- Floor of a heated drum in which a carousel of culture plates turns. It must be gas-tight and hold spills.
- Datum: the carousel's axis and the floor's upper face.
- The drum wall, 1.21 mm stainless, stands on it. Inside, the wall is a half circle of 310 mm radius, then two straight sides 620 mm apart that run to a mouth 301.2 mm from the axis.
- A flat flange, 1.9 mm stainless, frames the mouth. The floor's straight edge butts against its back, level with the lower edge of its opening, and is welded to it.
- A bearing cup, 56 mm across, sits on the axis. Two M5 fixings hold it, 19 mm either side, on a line parallel to the mouth.
- Underneath, a beam 100 mm wide crosses the drum below the axis, with a 62 mm hole round it.
- The cup presses down with 275 N. Gas at up to 60 °C and 500 Pa.
- 100 needed a year.

The floor is a flat laser-cut sheet of 1.9 mm stainless 304, the same family as the wall, so the two weld directly. Its edge is flush with the wall's outside, at 311.2 mm radius. That makes the seam an outside corner, open to the torch all round the wall. The seam to the flange is reached through the mouth.

Gas-tightness decides the holes. There are only two, 5 mm across, for studs pressed in from below; their heads can then be sealed with weld. Through-bolts would each need a washer that ages in the heat.

The beam takes the carousel's weight. Without it, 275 N in the middle of a 620 mm span would sag this sheet about 4 mm, and the shaft would drop with it. With it, only a 3 mm ring of sheet spans from the cup's edge to the beam.

CAD program (CadQuery, mm):

```python
"""Drum plate."""

import cadquery as cq

SHELL_T = 1.9
LINER_T = 1.21
STUD_HOLE = 5
FRAME_HALF = 571
DRUM_X = 880
DRUM_R = 310
DRUM_GAP = 4
MOUTH = DRUM_X - FRAME_HALF - 2 * SHELL_T - DRUM_GAP
CUP_STUDS = [(0, -19), (0, 19)]


def drum_outline(r, mouth=MOUTH):
    return (
        cq.Workplane("XY")
        .moveTo(0, r)
        .lineTo(-mouth, r)
        .lineTo(-mouth, -r)
        .lineTo(0, -r)
        .threePointArc((r, 0), (0, r))
        .close()
    )


plate = (
    drum_outline(DRUM_R + LINER_T)
    .extrude(-SHELL_T)
    .pushPoints(CUP_STUDS)
    .hole(STUD_HOLE)
)

result = plate
```
